At the front end of a robot's steel forearm tube, a 15 mm drive shaft needs a bearing exactly on the tube's axis, close behind its bevel pinion. Distances run back from the point where the bevel gears meet. The tube offers a seat 73 mm across from 50 to 62 mm, with a 1 mm shoulder behind it. The bearing is 15 x 28 x 7 mm, and its front must lie at 45 mm, where the pinion's hub ends. Forward of the tube there is a space 52 mm wide. The pinion pushes with about 250 N sideways and 30 N backwards. It works in grease at normal room temperatures and somewhat above. The yearly number is 1,000.

The part is a ring that joins two round seats on one axis, so it is turned from 6061-T6 bar.

The disc is 72.985 mm across and 12 mm long and fills the tube's seat against its shoulder. It slides in by hand with 0.015 mm of play, which puts it 0.0075 mm off the tube's axis at most. Retaining compound, on faces wiped free of grease, fills that gap and holds the disc without screws. Aluminium grows more than steel, so warmth squeezes the film and only cold pulls at it. From 20 °C down to 0 °C, which is colder than it works, the disc shrinks from the tube by 73×11×10⁻⁶×20 = 0.016 mm.

The bearing has to stand 5 mm ahead of the tube, so a boss of 42 mm reaches forward to 45 mm. It clears the 52 mm space by 5 mm on each side. The bearing goes in from the front, into a bore 0.015 mm under its size. A step down to 25 mm stops it and takes the backward push, and the shaft passes through with 5 mm to spare all round.

That bore is why the disc isn't pressed in. With 0.08 mm of press, the tube squeezes the disc with some 35 MPa, which makes 2.3 times as much stress round the bore and closes it by up to 28×2.3×35/69,000 = 0.03 mm. Only the last 2 mm of the bearing's seat lie inside the tube; the 5 mm in the boss are drawn in less, so the bore also becomes tapered. At its back the bearing would be pinched by up to 0.045 mm, not 0.015 mm, and it could lose all its running clearance. Boring the seat after pressing would cure that, but it takes a second cut with the disc in the tube, and the bearing could only go in afterwards. The disc that slides in leaves the bore at the 27.985 mm it is turned to. So bearing, shaft and pinion are fitted to the ring at the bench, and all go into the tube together.

The part in FreeCAD (millimetres):

```python
"""Shaft carrier."""

import FreeCAD as App
import Part
from FreeCAD import Vector


class Ring:
    def __init__(self, bore, outside, width):
        self.bore, self.outside, self.width = bore, outside, width


class Gear:
    def __init__(self, module, teeth, shift, start, end, taper=0, play=0.04):  # play: the share of the module that comes off each tooth
        self.module, self.teeth, self.shift = module, teeth, shift
        self.start, self.end, self.taper, self.play = start, end, taper, play


class Round:
    def __init__(self, outer, inner=(), lead=0.4):  # steps (diameter, from, to) along z; lead-in chamfer
        self.outer, self.inner, self.lead = outer, inner, lead


def centres(a, b):
    return a.module * (a.teeth + b.teeth) / 2


def seat(ring):
    """The housing's bore round a bearing: N7."""
    return ring.outside - (0.015 if ring.outside < 32 else 0.02 if ring.outside < 80 else 0.03)


FOREARM = 589
CARRIER_SLIP = 0.015  # off the disc's diameter: it slides in with retaining compound, as a press would close the bearing's bore
SHIM = 0.5  # picked in steps of 0.025 to give a pair of bearings its preload, or a bevel pair its play
B6902 = Ring(15, 28, 7)
WRIST_BACK = -150
SIDE_WHEEL, SIDE_IDLER, SIDE_PINION = [Gear(1, *row, play=0.035) for row in ((78, 0.3, 45, 55), (50, -0.3, 45, 55), (14, 0.3, 44, 56))]
IDLER_AT = (-centres(SIDE_WHEEL, SIDE_IDLER), 0)
CROSS_AT = (IDLER_AT[0] - centres(SIDE_IDLER, SIDE_PINION), 0)
BONDED = 0.035


class Bevel:
    """matched pairs; z runs from the cones' apex"""

    def __init__(self, module, teeth, mate, face, bore, hub, end, fit):
        self.module, self.teeth, self.mate, self.face = module, teeth, mate, face
        self.bore, self.hub, self.end, self.fit = bore, hub, end, fit


TILT_BEVELS = Bevel(1.25, 18, 54, 7, 9, 19, 45, BONDED), Bevel(1.25, 54, 18, 7, 8, 12, 30 - SHIM, BONDED)


def revolved(points):
    """The (radius, z) section turned about z."""
    corners = [Vector(r, 0, z) for r, z in points]
    section = Part.Face(Part.makePolygon(corners + corners[:1]))
    return section.revolve(Vector(0, 0, 0), Vector(0, 0, 1), 360)


def contour(steps, lead, way):
    """(radius, z) along the steps of a shaft (way 1) or a bore (way -1), each outer corner chamfered."""
    radii = [d / 2 for d, _, _ in steps]
    points = []
    for k, (r, (_, z0, z1)) in enumerate(zip(radii, steps)):
        c = min(lead, (z1 - z0) / 3, r)
        before = k == 0 or way * (r - radii[k - 1]) > c + 0.1
        after = k == len(steps) - 1 or way * (r - radii[k + 1]) > c + 0.1
        points += [(r - way * c, z0), (r, z0 + c)] if before and c else [(r, z0)]
        points += [(r, z1 - c), (r - way * c, z1)] if after and c else [(r, z1)]
    return [p for k, p in enumerate(points) if not k or p != points[k - 1]]


TUBE_END = FOREARM + WRIST_BACK
CARRIER_SEAT = 73
APEX = FOREARM + CROSS_AT[0]
FRONT_BEARING = TILT_BEVELS[0].end
SHAFT_CARRIER = Round([(42, FRONT_BEARING, APEX - TUBE_END - 4), (CARRIER_SEAT - CARRIER_SLIP, APEX - TUBE_END - 4, APEX - TUBE_END + 8)],
                      [(seat(B6902), FRONT_BEARING, FRONT_BEARING + B6902.width), (25, FRONT_BEARING + B6902.width, APEX - TUBE_END + 8)])
shape = SHAFT_CARRIER

outer = contour(shape.outer, shape.lead, 1)

result = revolved(outer + contour(shape.inner, shape.lead, -1)[::-1])
Part.show(result)
```
